Inside the first block of a thumb exoskeleton a 1.2 mm stranded wire hands over to a 2.4 mm rope, and I need the piece that joins them end to end. It slides in a bore 4 mm across. Measured from the end of the conduit's ferrule, the bore is 14.4 mm deep, and the rope goes on through a smaller hole in its bottom. The piece must move 6.4 mm and stop against the ferrule at one end and the bore's bottom at the other, as these are the thumb's limits. It carries 80 N in both directions, and up to 140 N if the drive runs against a stop. The joint must not come loose or grow thicker than the bore. 50 a year.

The length follows from the stops: 14.4 less 6.4 is 8 mm. At 3.7 mm across it has 0.15 mm of play all round in the bore. A clamp screw would not fit in that, so both strands are soldered in, and brass C360 suits because it solders and turns easily.

A 1.4 mm hole runs right through for the wire, opened to 2.5 mm over the rope's half. Each strand then has 4 mm of joint. On the wire, 140 N over 3.14 x 1.2 x 4 = 15 mm² is 9 MPa of shear in the solder; the rope has twice the area. It is turned, drilled from one end and parted off in one chucking. The ends are left flat and square, since they are the stops.

The model, in build123d:

```python
"""Splice. Along z, from the wire's end to the rope's."""

from build123d import *

WIRE_HOLE = 1.4
ROPE_HOLE = 2.5
SPLICE_D, SPLICE_L = 3.7, 8  # wire and rope are soldered into it; it stops on the ferrule at straight, and on the end of its bore at full curl
SUB = Mode.SUBTRACT
Z = Vector(0, 0, 1)


def rod(start, along, d, length, mode=Mode.ADD, at=Location()):
    """A cylinder from start along a direction; a hole when it is subtracted."""
    with Locations(at * Plane(start, z_dir=along).location):
        return Cylinder(d / 2, length, align=(Align.CENTER, Align.CENTER, Align.MIN), mode=mode)


with BuildPart() as splice:
    rod((0, 0, 0), Z, SPLICE_D, SPLICE_L)
    rod((0, 0, 0), Z, WIRE_HOLE, SPLICE_L, SUB)
    rod((0, 0, SPLICE_L), -Z, ROPE_HOLE, SPLICE_L / 2, SUB)

result = splice.part
```
